Front half of a toy claw's palm. Origin where the forearm's axis meets the wrist's end face; x across, v toward the fingers, h forward of the parting plane; mm.
- Wrist lug: x −0.6 to 10.6, h 0 to 1.5, reaching v 13.
- Rear half: its screw well passes through the lug at (5, 7.5) and ends in a 5.2 recess, seat h 3. The 2.3 mm screw's tip is at h 9.
- Fingers: block reaching h 13, with a 4.05 pivot hole at (13, 23) through its outer wall. They swing 18° one way and 12° the other.
- A push rod enters at x 11 to 13, h 9.6 to 12.2, and moves 3.4 along v.
- The pivot shares about 5 N with the rear half; a child may force the fingers by hand.
- Indoors, handled. 100,000 a year.

The fingers need a pivot on each side, so the palm is a clamshell and this half brings one pivot with it. I mould it in ABS as a tray 15 mm deep with 1.6 mm walls. That leaves 0.4 mm between its floor and the finger block.

The pivot is a 3.8 mm pin, 3 mm long, standing on the floor with a rounded root. It drops into the fingers' hole as the halves close, so no loose pin is needed. Working loads hardly stress it; a child's bending is the case to test.

A 5 mm post ends at h 3 in the rear half's recess. It locates the halves and gives the screw 6 mm of thread. Because the well passes through the wrist's lug, the same screw holds the palm on the arm.

The end wall is notched for lug and rod, and the finger side is open for the swing. All of these run out to the parting plane, so they need no side cores. A raised disc outside marks the knuckle.

The model, in build123d:

```python
"""Palm front. The origin here is the elbow, on the forearm's axis: v is the brief's v plus 84. v runs along -Z and h along -Y."""

import math
from build123d import *

X, Y, Z = Vector(1, 0, 0), Vector(0, 1, 0), Vector(0, 0, 1)
DRAFT = 1.2
PIN_DRAFT = 0.7
CORNER_R, ROOT_R = 0.8, 0.5  # inside corners between walls, and the roots of posts and ribs
PILOT_D = 1.85
BOSS_D = 5.0
ROD_LEVEL = (9.6, 12.2)
PALM_W, PALM_SCREW, PALM_JOINT = 15, (5, 91.5), -3
HAND_WALL = 1.6
PALM = [(-7.5, 84.4), (19.5, 84.4), (22, 98, 12), (19.5, 109, 5), (12, 115, 3), (3.8, 110.8), (-2.2, 101, 15), (-7.5, 94)]
KNUCKLE = (13, 107)
FINGER_W = 13
ROD_X = 12.1


def tan(degrees):
    return math.tan(math.radians(degrees))


def spot(view, u, v, h=0):
    return view[0] * u + view[1] * v + view[2] * h


def oblong(u0, u1, v0, v1, radius=0):
    return [(u0, v0, radius), (u1, v0, radius), (u1, v1, radius), (u0, v1, radius)]


def shrunk(corners, inset):
    """The outline with every side moved inward by inset."""
    points = [Vector(*c[:2]) for c in corners]
    sides = [(b - a).normalized() for a, b in zip(points, points[1:] + points[:1])]
    hand = math.copysign(1, sum(a.cross(b).Z for a, b in zip(points, points[1:] + points[:1])))
    out = []
    for k, corner in enumerate(corners):
        before, after = sides[k - 1], sides[k]
        point = points[k] + Z.cross(before + after) * (hand * inset / (1 + before.dot(after)))
        convex = math.copysign(1, hand * before.cross(after).Z)
        out.append((point.X, point.Y, max(corner[2] - convex * inset, 0.3) if corner[2:] and corner[2] else 0))
    return out


def stripe(line, width):
    """The outline of a strip along an open line."""
    points = [Vector(*p) for p in line]
    ways = [(b - a).normalized() for a, b in zip(points, points[1:])]
    steps = [Z.cross(a + b) * (width / 2 / (1 + a.dot(b))) for a, b in zip(ways[:1] + ways, ways + ways[-1:])]
    return [(p.X, p.Y) for p in [*(p + s for p, s in zip(points, steps)), *(p - s for p, s in zip(points[::-1], steps[::-1]))]]


def outline(view, corners, h=0, slope=0):
    """The closed wire of an outline at height h; slope tilts its plane along v."""
    points = [Vector(*c[:2]) for c in corners]
    lift = lambda p: spot(view, p.X, p.Y, h + slope * p.Y)
    bends = []
    for k, corner in enumerate(corners):
        here, radius = points[k], corner[2] if corner[2:] else 0
        back, on = (points[k - 1] - here).normalized(), (points[(k + 1) % len(points)] - here).normalized()
        half = math.acos(max(-1, min(1, back.dot(on)))) / 2
        reach = radius / math.tan(half)
        bends.append((here + back * reach, here + (back + on).normalized() * (radius / math.sin(half) - radius), here + on * reach) if radius else (here,))
    edges = []
    for bend, following in zip(bends, bends[1:] + bends[:1]):
        if len(bend) == 3:
            edges.append(Edge.make_three_point_arc(*map(lift, bend)))
        if (following[0] - bend[-1]).length > 1e-6:
            edges.append(Edge.make_line(lift(bend[-1]), lift(following[0])))
    return Wire(edges)


def tiers(view, corners, levels, slope=0):
    """A solid through one outline at several levels (height, inset)."""
    return Solid.make_loft([outline(view, shrunk(corners, inset), h, slope) for h, inset in levels], ruled=True)


def block(view, corners, h0, h1, inset=0, draft=DRAFT):
    """A drafted prism: it has its size at h0 and narrows toward h1 (widens, with a negative draft)."""
    return tiers(view, corners, [(h0, inset), (h1, inset + abs(h1 - h0) * tan(draft))])


def rod(start, end, d, draft=0):
    """A round pin that is d across at its start and widens by draft toward its end."""
    way = Vector(end) - Vector(start)
    plane = Plane(start, z_dir=way)
    if draft:
        return Solid.make_cone(d / 2, d / 2 + way.length * tan(draft), way.length, plane)
    return Solid.make_cylinder(d / 2, way.length, plane)


def peg(view, u, v, d, tip, root, draft=PIN_DRAFT):
    return rod(spot(view, u, v, tip), spot(view, u, v, root), d, draft)


def rooted_peg(view, u, v, d, tip, root, draft=PIN_DRAFT, radius=ROOT_R):
    """A peg whose root is rounded into the face that it stands on."""
    foot, sunk = d / 2 + abs(root - tip) * tan(draft), root + math.copysign(0.5, root - tip)
    return turned([(0, tip), (d / 2, tip), (foot, root, radius), (foot + radius + 0.1, root), (foot + radius + 0.1, sunk), (0, sunk)], view[2], view[0], spot(view, u, v))


def turned(profile, axis=Z, seam=X, at=(0, 0, 0), inset=0):
    """A body of revolution from corners (radius, place along the axis); those at radius 0 stay on the axis."""
    corners = [(c[0] if was[0] else 0, *c[1:]) for was, c in zip(profile, shrunk(profile, inset))]
    return Solid.revolve(Face(outline((seam, axis, seam.cross(axis)), corners)), 360, Axis((0, 0, 0), axis)).translate(at)


def level_edges(solid, view, h):
    """The edges that lie flat at height h."""
    return [edge for edge in solid.edges() if all(abs((edge @ t).dot(view[2]) - h) < 1e-3 for t in (0, 0.3, 0.6, 1))]


def eased(solid, view, h, radius=CORNER_R):
    """The solid with its edges at height h rounded."""
    return solid.fillet(radius, level_edges(solid, view, h))


def rooted(feature, floor, radius=ROOT_R):
    """A post or rib on its floor, with its root rounded."""
    whole = floor.fuse(feature)
    return whole.fillet(radius, new_edges(floor, feature, combined=whole))


def behind(view, h=0):
    """All that lies behind the parting plane of a half shell."""
    return block(view, oblong(-400, 400, -400, 400), h, h - 120, draft=0)


def tray_room(view, plan, mouth, floor, wall, standing):
    """The room in a tray. Its corner along the floor is rounded, and so are the roots of the posts and ribs that stand in it."""
    room = eased(block(view, plan, mouth, floor, wall, PIN_DRAFT), view, floor)
    for feature in standing:
        room = room.cut(rooted(feature, behind((*view[:2], -view[2]), -floor)))
    return room


def boss(view, u, v, tip, root=60):
    return peg(view, u, v, BOSS_D, tip, root)


def pilot(view, u, v, mouth, floor):
    """The cored hole in which a tapping screw cuts its thread."""
    return peg(view, u, v, PILOT_D + 0.08, mouth + math.copysign(0.3, mouth - floor), floor, -PIN_DRAFT)


def along_arm(side):
    return X, -Z, Y * side


def hand_half(side, plan, width, standing, steps=(), room=None):
    """A shallow tray with a bevelled edge."""
    view = along_arm(side)
    solid = tiers(view, plan, [(0, 0), *steps, (width - 0.8, 0.2 + (steps[-1][1] if steps else 0)), (width, 0.8 + (steps[-1][1] if steps else 0))])
    return solid.cut(room or block(view, plan, -1, width - HAND_WALL, HAND_WALL, PIN_DRAFT).cut(*standing)), view


def knuckle(view, at, d, face):
    """A round boss with a ring cut in it."""
    r = d / 2
    return turned([(0, face - 1), (r, face - 1), (r - 0.1, face + 0.9, 0.5), (0.62 * r, face + 0.9), (0.58 * r, face + 0.3), (0.45 * r, face + 0.3), (0.4 * r, face + 1, 0.4), (0, face + 1)], view[2], X, spot(view, *at))


def palm_half(side, standing):
    plan = [(u, v, max([*radius, HAND_WALL + 1.2])) for u, v, *radius in PALM]
    half, view = hand_half(side, PALM, PALM_W, [], room=tray_room(along_arm(side), plan, -1, PALM_W - HAND_WALL, HAND_WALL, [standing]))
    ways = [block(view, [(-1, 107), (7, 102), (25, 102), (25, 120), (-1, 120)], FINGER_W + 0.3, -1, draft=-DRAFT), block(view, oblong(-0.7, 10.7, 80, 87), 1.55, -1, draft=0)]
    if side < 0:
        ways.append(block(view, oblong(ROD_X - 3.1, ROD_X + 3.1, 80, 87), ROD_LEVEL[1] + 0.4, -1, draft=-DRAFT))
    line = block(view, stripe([(3, 85), (5, 97) if side < 0 else (13, 90), (10.5, 102)], 1), PALM_W - 0.4, 20, draft=0)
    return half.cut(*ways, line).fuse(knuckle(view, KNUCKLE, 11, PALM_W), rooted_peg(view, *KNUCKLE, 3.8, FINGER_W - 2.6, PALM_W - HAND_WALL, 0, 0.3))


view = along_arm(-1)
with BuildPart() as half:
    add(palm_half(-1, boss(view, *PALM_SCREW, -PALM_JOINT)))
    add(pilot(view, *PALM_SCREW, -PALM_JOINT, PALM_W - 1.5), mode=Mode.SUBTRACT)

result = half.part
```
